At 3,000 a year, this is the commonest bracket of a small humanoid robot: it straddles a servo at shoulder, elbow or knee and passes the joint's torque to the next link. With the joint's axis and the servo's middle as datum, a horn and an idler disc, both 20 mm across with four M2 threads on a 14 mm circle, face outward at 24.5 mm to either side, and the idler can be pushed in by 0.5 mm for fitting; the idler's centre screw is in place by then, with a head 7 mm across that ends at 24.4 mm, while the horn's, with a head of 5.6 mm, goes in through the bracket; only the horn carries torque, 0.55 N m for long periods and 1.67 N m when the limb is blocked. Across the end of the bracket it bolts to another 20 mm disc or a flat web with the same four-hole pattern, and the servo's case, 20 mm wide with its nose 10 mm past the axis, swings 90° either way inside it.

A U of 1 mm aluminium 5052-H32, laser-cut and bent, does the job in one piece, all but the blocked load. Its ears are 49 mm apart inside, 21 mm wide and round-ended. With the idler pushed in, the servo measures 48.9 mm over the head of the idler's screw and just slips between them; where paint or the bends take up that 0.1 mm, the ears are sprung apart by hand.

The axis lies 21.5 mm from the web's outer face. The corner of the case sweeps at most 14.1 mm, so it clears the web and the screw heads on it. The web repeats the four-hole pattern, turned 45°.

Since only one ear carries torque, the web is twisted. Lips 4.5 mm high along both edges stiffen it, and a relief 2.5 mm wide but only 0.5 deep separates lip from ear, so the torque passes round a gentle curve.

I estimate about 150 MPa there at 0.55 N m, against a yield of about 190; this is still to be tested. A fully blocked limb brings it to about 455 MPa, 2.4 times the yield, and will bend an ear. The fork as drawn misses that load. It must be made of 1 mm stainless steel 1.4310 (AISI 301), half hard, which yields at about 760 MPa, 1.7 times those 455, and takes the same 1 mm bends. No dimension changes, but each fork then weighs about 18 g, not 6.

CAD program (CadQuery, mm):

```python
"""Fork. The web's outer face is z = 0; the joint's axis runs along x at z = 21.5, with the servo's middle at x = 0."""

import math

import cadquery as cq

T = 1
BEND_R = 1
SETBACK = T + BEND_R  # from the outer face of a square flange to where its bend starts
RELIEF = 1
M2_HOLE = 2.4
DISC_PCD = 14
DISC_FACE = 24.5
EAR_W, EAR_BORE = 21, 8
EAR_OUT = DISC_FACE + T
LIP_H, LIP_RELIEF, LIP_RELIEF_DEPTH = 4.5, 2.5, 0.5  # the torque passes from ear to lip round a wide, shallow relief
FORK_REACH = 21.5


def bend(plane, at, width):
    """A bend that folds the web up, drawn across the sheet on the named plane and starting at the given distance."""
    c = math.sqrt(0.5)
    return (
        cq.Workplane(plane)
        .moveTo(at, 0)
        .threePointArc((at + SETBACK * c, SETBACK - SETBACK * c), (at + SETBACK, SETBACK))
        .lineTo(at + BEND_R, SETBACK)
        .threePointArc((at + BEND_R * c, SETBACK - BEND_R * c), (at, T))
        .close()
        .extrude(width / 2, both=True)
    )


def disc_holes(sketch, start=0):
    """The pattern that meets a horn or an idler."""
    return (
        sketch.moveTo(0, 0)
        .circle(EAR_BORE / 2)
        .polarArray(DISC_PCD / 2, start, 360, 4)
        .circle(M2_HOLE / 2)
    )


def ear():
    """A round-ended ear, with its bend."""
    bottom = SETBACK - FORK_REACH
    outline = (
        cq.Workplane("YZ", origin=(DISC_FACE, 0, FORK_REACH))
        .moveTo(-EAR_W / 2, bottom)
        .lineTo(EAR_W / 2, bottom)
        .lineTo(EAR_W / 2, 0)
        .threePointArc((0, EAR_W / 2), (-EAR_W / 2, 0))
        .close()
    )
    return disc_holes(outline).extrude(T).union(bend("XZ", EAR_OUT - SETBACK, EAR_W))


def lipped_web(half):
    """The web: the disc pattern set at 45 degrees, and a stiffening lip on each long edge."""
    length, edge = 2 * (half - SETBACK), EAR_W / 2 - SETBACK
    radius = (LIP_RELIEF ** 2 / 4 + LIP_RELIEF_DEPTH ** 2) / (2 * LIP_RELIEF_DEPTH)
    reliefs = (
        cq.Workplane("XY")
        .rarray(length - LIP_RELIEF, 2 * (edge + radius - LIP_RELIEF_DEPTH), 2, 2)
        .circle(radius)
        .extrude(T)
    )
    web = disc_holes(cq.Workplane("XY").rect(length, 2 * edge), start=45).extrude(T).cut(reliefs)
    lip = (
        cq.Workplane("XZ", origin=(0, EAR_W / 2, 0))
        .moveTo(0, (SETBACK + LIP_H) / 2)
        .rect(length - 2 * RELIEF, LIP_H - SETBACK)
        .extrude(T)
        .edges("|Y and >Z")
        .fillet(1)
        .union(bend("YZ", edge, length - 2 * LIP_RELIEF))
    )
    return web.union(lip).union(lip.mirror("XZ"))


fork_ear = ear()
result = lipped_web(EAR_OUT).union(fork_ear).union(fork_ear.mirror("YZ"))
```
